Lower half of a folding drone's body; 60,000 a year. Millimetres from the body datum: x left, y aft, z up.

- Four arm hubs, 14 across, 6.6 high, undersides centred at (±25.5, −45.2, 41.8) and (±29, 28, 21). Axes lean 6° forward. Bores: 7.2 at the underside, narrowing 7° a side.
- Front arms swing 104°, rear 114°; both ends stop here.
- A hard landing presses 57 N on one side of a hub's seat.
- A sprung detent slide, 3 wide, ahead of front hubs, behind rear ones: 13 N endways at rest, 17 N when the hub drives it back, 20 N sideways.
- Battery, 33.4 wide, underside at z 16.7, enters from the tail; its side latches hook at y 48.2.
- Upper shell: seam at z 41 in front, 28 behind; screws from below through the hinges and at (±23.6, −65.6), (±23, 41.5).
- Deck screws (±15.4, −43.8), seat z 21.2; the deck's rear ears, 1 thick, lie at z 26.6 under the upper shell's bosses at (±23, 41.5).
- Belly cover screws (9.4, −30.5), (−9.4, −13.5); they also clamp the video board, whose top is at z 13.
- Camera yoke on the chin: screws (±14.5, z 27.9), a 2.8 peg at (0, z 24.1). The servo's plug, through the yoke, and the camera's flex, at z 35.5, also pass the chin.
- Two lamp boards, 12 × 7 × 0.8, stand upright in the nose, lower edges at z 43.2.

Nearly everything hangs on this piece, so it is one ABS injection moulding with 1.2 mm walls. The tool opens vertically; slides make only the side vents and the chin holes.

The hinge posts lean 6°, which would lock a straight post in the tool. With the 7° taper of the hub bores, the worst side still has 1° of draft. Each post stands in a ring of 5 to 6 mm radius that carries the hub. Two keys at its foot, 33° wide and 2 mm high, stop the swing. Straight ends on the aft key would follow the lean, overhang by 1.7°, about 0.1 mm from floor to top, and lock in the tool. So both its ends taper by 2.7° toward the top, with the 33° kept at the hub's underside; that gives them 1° of draft. Counterbores run up inside the posts, so the shell screws pass through the hinges.

Each detent slide runs in a channel. The 20 N sideways would spread the channel's walls, so in front a rib across the mouth ties both to the shell; behind, a rib ties the outer wall, and a web joins the inner one to the tail screw's boss. Gussets carry the rear hinges into the floor.

The battery rides on two rails, ramped at the tail so that its nose climbs on. Four floor windows save about 0.7 g.

The part in CadQuery (millimetres):

```python
"""Lower shell."""

import math
import cadquery as cq

WALL, RIB, DRAFT = 1.2, 1.0, 1.0
PILOT, CLEAR, BOSS, HEAD_ROOM = 1.35, 2.0, 3.8, 3.6  # for 1.7 mm thread-forming screws
SEAT = 1.2  # plastic under a screw's head
FRONT_SEAM, REAR_SEAM, SEAM_STEP = 41, 28, (-20, -13)
NOSE_Y, WAIST = -89.4, 21
CANOPY = [(13.8, NOSE_Y), (20.5, -82.8), (26.6, -74), (30.1, -64.5), (31.5, -53)]
LEDGE_END = [(31.6, -42), (29, -38.6), (18, -37.6)]
TAIL = [(49.4, 10), (50.6, REAR_SEAM), (49.6, 38), (47.4, 47.5), (41.6, 60)]
BELLY, LEDGE_Z = 15, 39
TUB = [(20.1, BELLY), (20.75, 15.6), (21.2, FRONT_SEAM)]
CHIN = [(-62.7, FRONT_SEAM), (-62.4, 19), (-52, BELLY)]
SHOULDER = [(15, 16.2), (34, 20.2), (36.8, 25), (36.6, 32), (33.8, 43), (29, 47.8), (15, 51.6)]
SHOULDER_BOTTOM = 17.6
SHOULDER_EDGE = 1.7
REST = (24.6, 27.4, 20, 24.4, 14.8)  # lug under each shoulder: x, x, y, y, z
GUSSETS = (21.4, 24.7, 28)  # carry a rear hinge into the floor
FENCE, FENCE_TOP, FENCE_LIP = (16.9, 18.2, 19.8, 30.4), 36, 19.4  # keeps the rear motors' leads out of the battery bay: x, x, y, y
RAIL_X, RAIL_RAMP = (11, 12.4), (43, 49)  # the battery's rails rise from the sill of its mouth
NOSE_SCREW, TAIL_SCREW, EAR_Z = (23.6, -65.6), (23, 41.5), 26.6
LAMP_START, LAMP_HEADING = (14.9, -88.3), 52.5
LAMP_BOARD, LAMP_BOARD_AT = (12, 7, 0.8), (3.2, 4.6, 43.2)  # size; along, behind and height
VENT, VENT_Y, VENT_Z = (4.2, 1), (-49.8, -44.4), (18, 20.3)
LEAN = 6  # all hinge and rotor axes lean forward
HUB_R = 7
HUB_H = 6.6
END_PLAY = 0.2
PAD_R = (5, 6)  # the ring that a hub stands on
POST_R, POST_CONE = 3.5, 7  # a cone, so that the leaning post leaves the mould
KEY_R, KEY_H, KEY_ANGLE, KEY_HEADING = 5, 2, 33, 90  # two end stops
KEY_TAPER = 2.7  # of the aft key's ends, which would overhang by 1.7 with the lean
NOSE_D = 3
NOSE_Z = 1.9
NOTCH_DEPTH = 0.55
SPRING_FITTED = 6
SPRING_START = 1.2
CAGE_T = 1.2
CAGE_HALF = 2.5
ARM_HALF = 4.6
FRONT = dict(pivot=(25.5, -45.2, 41.8), heading=-19, swing=104, pawl=-90)
REAR = dict(pivot=(29, 28, 21), heading=28.5, swing=-114, pawl=90)
FRONT_BRACE = (0, [(20.2, 39), (30.5, 39), (30.5, 40.9), (30, 40.9), (28.6, 44.4), (22.4, 44.4), (20.2, 40.6)])
REAR_BRACE = (1.2, [(29, 18), (35, 18), (35, 25.3), (29, 25.3)])
TILT_AXIS = (0, -79.3, 24.1)
LENS_AT = (3.1, -1.4)
FLEX_WINDOW = (13.2, 1.6)
FLEX_WINDOW_Z = 35.5
YOKE_SCREW = (14.5, 3.8)
YOKE_PEG = 2.8
YOKE_DUCT = (-15.1, -2.5, -1.7, 1.7)  # passes the servo's plug: x, x, z, z
PACK_HALF = 16.7
PACK_Y = (-38.6, 56.5)
PACK_Z = (16.7, 35.1)
LATCH_X = (18.2, 19.5)
LATCH_Z = 25
CATCH_Y = 48.2
DECK_FOOT_Z = 21.2
DECK_SCREW = (15.4, -43.8)
VIDEO_BOARD = (25, 61, 0.8)
VIDEO_Z = 12.2
BELLY_SCREWS = [(9.4, -30.5), (-9.4, -13.5)]
VIDEO_REST = (11, 12)
HARNESS_HOLE = (-9, 9, -50, -46.2)
FLOOR_WINDOW = (13, 11.5)
FLOOR_WINDOW_Y = (-36.5, -22, -7.5, 7)
UP, DOWN = cq.Vector(0, 0, 1), cq.Vector(0, 0, -1)


def tan(angle):
    return math.tan(math.radians(angle))


def polar(radius, angle, z=0):
    return cq.Vector(radius * math.cos(math.radians(angle)), radius * math.sin(math.radians(angle)), z)


def level(z):
    return cq.Plane.named("XY", (0, 0, z))


def across(y):
    """A plane with x and z as its axes; it faces forward."""
    return cq.Plane.named("XZ", (0, y, 0))


def along(x):
    """A plane with y and z as its axes; it faces left."""
    return cq.Plane.named("YZ", (x, 0, 0))


def corners(u0, u1, v0, v1):
    return [(u0, v0), (u1, v0), (u1, v1), (u0, v1)]


def around(centre, width, height):
    return corners(centre[0] - width / 2, centre[0] + width / 2, centre[1] - height / 2, centre[1] + height / 2)


def whole(half):
    """A symmetric outline from its left half."""
    return [*half, *[(-u, v) for u, v in reversed(half)]]


def inset(points, by):
    """An anticlockwise outline, moved inward."""
    points = [cq.Vector(point) for point in points]
    moved = []
    for k, here in enumerate(points):
        a, b = (here - points[k - 1]).normalized(), (points[(k + 1) % len(points)] - here).normalized()
        there = here + cq.Vector(-a.y - b.y, a.x + b.x, 0) * (by / (1 + a.dot(b)))
        moved.append((there.x, there.y))
    return moved


def profile(plane, points, radius=0):
    wire = cq.Wire.makePolygon([cq.Vector(point) for point in points], close=True)
    if radius:
        wire = wire.fillet2D(radius, wire.Vertices())
    return wire.moved(plane.location)


def prism(plane, points, height, draft=0, radius=0):
    """An extrusion that narrows by its draft as it leaves the plane."""
    start, rise = profile(plane, points, radius), plane.zDir * height
    if not draft:
        return cq.Solid.extrudeLinear(start, [], rise)
    shrink = abs(height) * tan(draft)
    end = profile(plane, inset(points, shrink), radius and max(radius - shrink, 0.2))
    return cq.Solid.makeLoft([start, end.moved(cq.Location(rise))], True)


def peg(at, diameter, length, axis=UP, draft=DRAFT):
    """A round boss or core pin that narrows by its draft."""
    at = cq.Vector(at)
    if not draft:
        return cq.Solid.makeCylinder(diameter / 2, length, at, axis)
    return cq.Solid.makeCone(diameter / 2, diameter / 2 - length * tan(draft), length, at, axis)


def turned(points, place, start=0, angle=360):
    """A (radius, height) outline, revolved about the z axis of its place."""
    body = cq.Workplane("XZ").polyline(points).close().revolve(angle, (0, 0), (0, 1))
    return body.rotate((0, 0, 0), (0, 0, 1), start).solids().val().moved(place)


def cone(radius, top):
    """The outline of a post or key, with its radius at the hub's underside."""
    return [(0, -4), (radius + 4 * tan(POST_CONE), -4), (radius - top * tan(POST_CONE), top), (0, top)]


def joined(*shapes):
    return cq.Workplane().newObject(shapes).combine()


def twin(*shapes):
    """Features of the left side, with their mirror images."""
    return joined(*shapes, *[shape.mirror("YZ") for shape in shapes])


def pilot(at, depth, axis=UP):
    return peg(at, PILOT, depth, axis, 0)


def screw_way(at, depth, through=3):
    """Counterbore and clearance hole for a screw whose head bears at this point."""
    return [peg(at, HEAD_ROOM, depth, DOWN, -0.6), peg(at, CLEAR, through, UP, 0)]


def hinge(arm):
    """The underside of a hub, with z along the leaning axis."""
    return cq.Location(cq.Vector(*arm["pivot"]), cq.Vector(1, 0, 0), LEAN)


def spot(place, point):
    return cq.Vector((place * cq.Location(point)).toTuple()[0])


def post_top(arm):
    return spot(hinge(arm), cq.Vector(0, 0.2, HUB_H + END_PLAY))


def hinge_screw(arm):
    return post_top(arm) - cq.Vector(0, 0, 2)


def nose_centre(arm):
    return spot(hinge(arm), polar(HUB_R - NOTCH_DEPTH + NOSE_D / 2, arm["pawl"], NOSE_Z))


def detent_span(arm, start, end):
    """From and to in y, measured from the centre of the pawl's nose away from the hub."""
    return sorted(nose_centre(arm).y + math.copysign(1, arm["pawl"]) * distance for distance in (start, end))


def nose_plan(z, wall, curved, straight):
    points, bow = [cq.Vector(x, y, z) for x, y in inset(whole(curved + straight), wall)], len(curved)
    return cq.Wire.assembleEdges([
        cq.Edge.makeSpline(points[:bow]),
        *[cq.Edge.makeLine(a, b) for a, b in zip(points[bow - 1:-bow], points[bow:len(points) - bow + 1])],
        cq.Edge.makeSpline(points[-bow:]),
        cq.Edge.makeLine(points[-1], points[0]),
    ])


def shoulder(wall):
    """The left rear shoulder from the seam down."""
    body = prism(level(REAR_SEAM + 1), inset(SHOULDER, wall - 0.05), SHOULDER_BOTTOM - REAR_SEAM - (1 - wall), 3, 5 - wall)
    return cq.Workplane(obj=body).faces("<Z").edges().fillet(SHOULDER_EDGE - wall).solids().val()


def ahead_of_tail(wall):
    return prism(along(-50), [(-100, TAIL[0][1]), *[(y - wall, z) for y, z in TAIL], (-100, TAIL[-1][1])], 100)


def below_seam():
    """All that lies below the seam between the shells."""
    seam = [(-130, FRONT_SEAM), (SEAM_STEP[0], FRONT_SEAM), (SEAM_STEP[1], REAR_SEAM), (90, REAR_SEAM)]
    return prism(along(-70), [*seam, (90, -35), (-130, -35)], 140)


def lower_body(wall=0):
    top = FRONT_SEAM + 2 * wall
    tub = whole([*([(TUB[1][0], BELLY)] if wall else TUB[:-1]), (TUB[-1][0], top)])
    side = [(CHIN[0][0], top + 1), *CHIN[1:], (70, BELLY - 0.01), (70, top + 1)]
    steps = [(LEDGE_Z + wall, 1.4 + wall / 2), (FRONT_SEAM - 0.8 + wall / 2, wall + 0.01), (FRONT_SEAM + wall / 2, wall)]
    nose = cq.Solid.makeLoft([nose_plan(z, by, CANOPY + LEDGE_END[:1], LEDGE_END[1:]) for z, by in steps], True)
    return (
        cq.Workplane(obj=prism(across(60), inset(tub, wall), 130))
        .intersect(prism(along(-30), inset(side, wall), 60))
        .union(nose)
        .union(twin(shoulder(wall)))
        .intersect(ahead_of_tail(wall))
    )


def hinge_slab(arm, z0, z1):
    return prism(level(z0), around((0, 0), 90, 90), z1 - z0).moved(hinge(arm))


def arm_slot(arm):
    """The room that the left hub and neck sweep; it widens toward the seam."""
    centre = spot(hinge(arm), cq.Vector(0, 0, HUB_H / 2))
    first, last = sorted((arm["heading"], arm["heading"] + arm["swing"]))
    gap, reach = ARM_HALF + 0.75, 30 if arm is FRONT else 14
    fan = [polar(gap, first - 90), polar(gap, first - 90) + polar(reach, first), polar(1.5 * reach, (first + last) / 2),
           polar(gap, last + 90) + polar(reach, last), polar(gap, last + 90)]
    start = centre.z - 7
    return (
        cq.Workplane(obj=prism(level(start), [(centre.x + p.x, centre.y + p.y) for p in fan], 16, -DRAFT))
        .union(peg((centre.x, centre.y, start), 2 * HUB_R + 1, 16, draft=-DRAFT))
        .intersect(hinge_slab(arm, -0.3, 20))
        .solids().val()
    )


def battery_mouth():
    """The opening in the tail, widening toward the seam."""
    half = [(LATCH_X[1] + 0.1, PACK_Z[0] - 0.3), (LATCH_X[1] + 0.25, REAR_SEAM + 1)]
    return prism(across(55), whole(half), 9)


def side_vents(length=3):
    return [prism(along(WAIST - 2), around((y, z), *VENT), length, 0, 0.4) for y in VENT_Y for z in VENT_Z]


def chin_holes(length=3):
    """Two screws and a peg for the yoke, and the ways of the servo's lead and the camera's flex."""
    y, z = CHIN[0][0] + 2, TILT_AXIS[2]
    ahead = cq.Vector(0, -1, 0)
    duct = inset([(x, z + height) for x, height in corners(*YOKE_DUCT)], -0.1)
    return [*[peg((side * YOKE_SCREW[0], y, z + YOKE_SCREW[1]), CLEAR, length, ahead, 0) for side in (1, -1)],
            prism(across(y), duct, length, 0, 0.6),
            peg((0, y, z), YOKE_PEG + 0.1, length, ahead, 0),
            prism(across(y), around((LENS_AT[0], FLEX_WINDOW_Z), *FLEX_WINDOW), length, 0, 0.5)]


def lamp_board_plan(z):
    """A level plane with x along the left lamp's board and its origin at the board's back."""
    x_dir = polar(1, LAMP_HEADING)
    at = cq.Vector(LAMP_START) + x_dir * (LAMP_BOARD_AT[0] + LAMP_BOARD[0] / 2) + polar(LAMP_BOARD_AT[1] + LAMP_BOARD[2], LAMP_HEADING + 90, z)
    return cq.Plane(at, x_dir, UP)


floor, ledge = BELLY + WALL, LEDGE_Z + WALL
shell = lower_body().cut(lower_body(WALL)).intersect(below_seam())
shell = shell.union(twin(prism(level(SHOULDER_BOTTOM + 0.6), corners(LATCH_X[0], LATCH_X[1] + 1.5, CATCH_Y, CATCH_Y + 1.3), LATCH_Z - SHOULDER_BOTTOM, 0.5)))  # catch for a latch
shell = shell.cut(twin(arm_slot(FRONT), arm_slot(REAR))).cut(battery_mouth())
shell = shell.union(twin(prism(level(SHOULDER_BOTTOM + 0.5), corners(*REST[:4]), REST[4] - SHOULDER_BOTTOM - 0.5, 6, 0.8)))

for arm, base, (behind, brace) in ((FRONT, ledge, FRONT_BRACE), (REAR, SHOULDER_BOTTOM + WALL, REAR_BRACE)):
    x, y, z = arm["pivot"]
    axis = hinge(arm)
    wedge = [(0, 0), *[polar(2 * KEY_R, KEY_HEADING + way * KEY_ANGLE / 2) for way in (-1, 1)]]  # the aft key's plan at the hub's underside
    aft_key = turned(cone(KEY_R, KEY_H), axis).intersect(prism(level(-5), inset(wedge, -5 * tan(KEY_TAPER)), 8, KEY_TAPER).moved(axis))
    pivot = (  # thrust ring, post and stop keys
        cq.Workplane(obj=peg((x, y, base - 0.1), 2 * PAD_R[1], 6))
        .cut(peg((x, y, base - 0.1), 2 * PAD_R[0] - 0.1, 6, draft=-DRAFT))
        .intersect(hinge_slab(arm, -10, 0))
        .union(turned(cone(POST_R, HUB_H + END_PLAY), axis))
        .union(turned(cone(KEY_R, KEY_H), axis, -KEY_HEADING - KEY_ANGLE / 2, KEY_ANGLE))
        .union(aft_key)
        .intersect(prism(level(base - 0.1), corners(WAIST - WALL + 0.1, 50, y - 10, y + 10), 12, 0.6))
    )
    shell = shell.union(twin(pivot.solids().val()))

    x, y, z = nose_centre(arm).toTuple()
    half, sole, end = NOSE_D / 2 + 0.1, z - CAGE_HALF - 0.1, SPRING_START + SPRING_FITTED
    # for the pawl; its spring bears on both sides of a slot in the end wall
    channel = cq.Workplane(obj=prism(level(base - 0.4), corners(x - half - WALL - 0.1, x + half + WALL + 0.1, *detent_span(arm, -0.3, end + WALL + 0.1)), z + 2.2 - base, 0.6))
    channel = channel.union(
        prism(level(base - 0.4), corners(0, 40, *detent_span(arm, behind, behind + WALL + 0.1)), 8, 0.6).intersect(prism(across(y + 5), brace, 10)))
    if arm is REAR:
        channel = channel.intersect(shoulder(WALL / 2))
    channel = (
        channel
        .cut(prism(level(base), corners(x - half, x + half, *detent_span(arm, -2, end)), 8, -0.6))
        .cut(prism(level(max(sole, base)), corners(x - CAGE_T / 2 - 0.1, x + CAGE_T / 2 + 0.1, *detent_span(arm, 0, end + 2)), 6, -0.6))
    )
    if arm is REAR:  # a rib for it to run on
        channel = channel.union(prism(level(sole), corners(x - RIB / 2, x + RIB / 2, *detent_span(arm, 0, end + 0.2)), base - 0.2 - sole, -0.6))
    shell = shell.union(twin(channel.solids().val()))

shell = shell.union(twin(
    peg((*NOSE_SCREW, ledge - 0.4), 5.8, FRONT_SEAM + 2.4 - ledge),
    peg((*TAIL_SCREW, SHOULDER_BOTTOM + 0.6), 6.2, EAR_Z - SHOULDER_BOTTOM - 0.6, draft=0.6),
    peg((*DECK_SCREW, floor - 0.4), BOSS + 0.2, DECK_FOOT_Z - floor + 0.4)))
shell = shell.union(twin(prism(level(SHOULDER_BOTTOM + 0.6), around((TAIL_SCREW[0] + 2.5, TAIL_SCREW[1]), 2.4, 4.8), 7, 0.6)))  # web from boss to channel
for y in GUSSETS:
    shell = shell.union(twin(
        prism(level(floor - 0.3), corners(PACK_HALF + 0.3, WAIST - 0.5, y - 1.5, y), 8, 0.6),
        prism(level(SHOULDER_BOTTOM + 0.6), corners(WAIST - 1, REST[0] + 0.4, y - 1.46, y - 0.04), 1.8, 0.6)))
shell = shell.union(twin(prism(level(SHOULDER_BOTTOM + 0.6), corners(WAIST - 1, REST[1], GUSSETS[0] - 3, GUSSETS[0] - 0.5), 1.4)))
x0, x1, y0, y1 = FENCE
fence = [(x0, y0), (x1, y0), (x1, y1 - x1 + x0), (FENCE_LIP, y1 - x1 + x0), (FENCE_LIP, y1), (x0, y1)]
shell = shell.union(twin(prism(level(floor - 0.3), fence, FENCE_TOP - floor + 0.3, 0.5)))

board_top = VIDEO_Z + VIDEO_BOARD[2]
shell = shell.union(joined(*[peg((*at, BELLY + 0.4), BOSS + 0.2, BELLY + 0.4 - board_top, DOWN) for at in BELLY_SCREWS]))
shell = shell.union(joined(*[peg((*at, floor - 0.3), BOSS + 0.2, PACK_Z[0] - floor + 0.2) for at in BELLY_SCREWS]))
shell = shell.union(twin(peg((*VIDEO_REST, BELLY + 0.4), 1.8, BELLY + 0.4 - board_top, DOWN)))
rail = [(PACK_Y[0], floor - 0.3), (RAIL_RAMP[1], floor - 0.3), (RAIL_RAMP[1], floor + 0.1), (RAIL_RAMP[0], PACK_Z[0] - 0.05), (PACK_Y[0], PACK_Z[0] - 0.05)]
shell = shell.union(twin(prism(along(RAIL_X[0]), rail, RAIL_X[1] - RAIL_X[0])))
shell = shell.union(twin(*[prism(level(floor - 0.3), corners(PACK_HALF + 0.2, 20, y, y + 1.45), REAR_SEAM - floor, 0.6) for y in (-30, -8, 10)]))
shell = shell.union(twin(*[prism(level(REAR_SEAM - 1), corners(18.3, 19.5, y + 0.14, y + 1.31), 2.6) for y in (-8, 10)]))  # they locate the upper shell

width, height, thick = LAMP_BOARD
holder = joined(*[prism(lamp_board_plan(ledge - 0.4), around((end * width / 2, -thick / 2), 2.8, 3.1), 6.2, 0.6) for end in (1, -1)])  # slotted posts for a lamp board
holder = holder.cut(prism(lamp_board_plan(LAMP_BOARD_AT[2]), around((0, -thick / 2), width + 0.2, thick + 0.2), 5))
shell = shell.union(twin(*holder.solids().vals()))

screws = [hinge_screw(FRONT), hinge_screw(REAR), (*NOSE_SCREW, FRONT_SEAM + 2 - SEAT), (*TAIL_SCREW, EAR_Z - SEAT)]
shell = shell.cut(twin(*[way for at in screws for way in screw_way(at, 9.5)]))
shell = shell.cut(twin(pilot((*DECK_SCREW, DECK_FOOT_Z), 4.8, DOWN)))
shell = shell.cut(joined(*[pilot((*at, VIDEO_Z), 5) for at in BELLY_SCREWS]))
windows = [corners(*HARNESS_HOLE), *[around((0, y), *FLOOR_WINDOW) for y in FLOOR_WINDOW_Y]]
shell = shell.cut(joined(*[prism(level(BELLY - 1), outline, 3, 0, 1) for outline in windows]))
shell = shell.cut(twin(*side_vents())).cut(joined(*chin_holes()))

result = shell
```
